A folding antenna pallet is a sandwich panel 40 mm thick: two 0.5 mm skins of 5052-H32 on light honeycomb. Hinge lugs and launch-lock bars are screwed to its edges, where the honeycomb can't hold a thread. We need something inside the panel that can.

At each of six places two M6 screws come in square to the edge, at half the panel's thickness and 30 mm apart. They reach 20 mm deep at the hinge lugs and 10 mm at the lock bars. At launch each screw may pull with 6 kN, both at once. The skins yield at about 193 MPa.

The panel is glued up in one go, so the piece has to be in place before the second skin goes on. Twelve a year.

The pull has to get from two screws into two very thin skins. A block that fills the room between them, 39 mm high, is glued to both when the panel is closed.

Its width follows from the skins. Two screws pull with 12 kN; over 80 mm and two skins of 0.5 mm that is 12,000 / (2 × 80 × 0.5) = 150 MPa. A 60 mm block would load them to 200 MPa, past their yield.

The depth of 30 mm takes the longest screw, with 10 mm to spare, and gives a bond of 2 × 80 × 30 = 4,800 mm², which sees 2.5 MPa.

The block is therefore a plain piece of 6061-T6 bar, 80 × 30 mm, sawn a little long and milled on both cut faces to 39 mm, with two M6 threads right through. These faces take the glue, and a saw cut alone can stray by more than the glue fills. At the lock bars only 10 mm of thread engages, and at the screw's outer diameter the block's thread fills about 7/8 of that length: 6,000 / (0.875 × π × 6 × 10) = 36 MPa in shear, which the alloy carries.

The model, in build123d:

```python
"""Pallet block."""

from build123d import *

SKIN_T = 0.5
PALLET_T = 40
PALLET_BLOCK = (80, 30)
PALLET_BLOCK_SCREWS = 30
X = Vector(1, 0, 0)
Y = Vector(0, 1, 0)
DOWN = (Align.CENTER, Align.CENTER, Align.MAX)


def frame(origin, z, x):
    return Location(Plane(origin=origin, x_dir=x, z_dir=z))


def drill(places, d, depth):
    """Holes that run down from their places."""
    with Locations(*places):
        Cylinder(d / 2, depth, align=DOWN, mode=Mode.SUBTRACT)


CENTRE = [Pos(0, 0, 0)]


def block_screws(blocks, out=0, z=PALLET_T / 2):
    return [block * frame((side * PALLET_BLOCK_SCREWS / 2, -out, z), -Y, X) for block in blocks for side in (-1, 1)]


with BuildPart() as block:
    Box(*PALLET_BLOCK, PALLET_T - 2 * SKIN_T, align=(Align.CENTER, Align.MIN, Align.MIN))
    drill(block_screws(CENTRE, z=PALLET_T / 2 - SKIN_T), 6, PALLET_BLOCK[1])

result = block.part
```
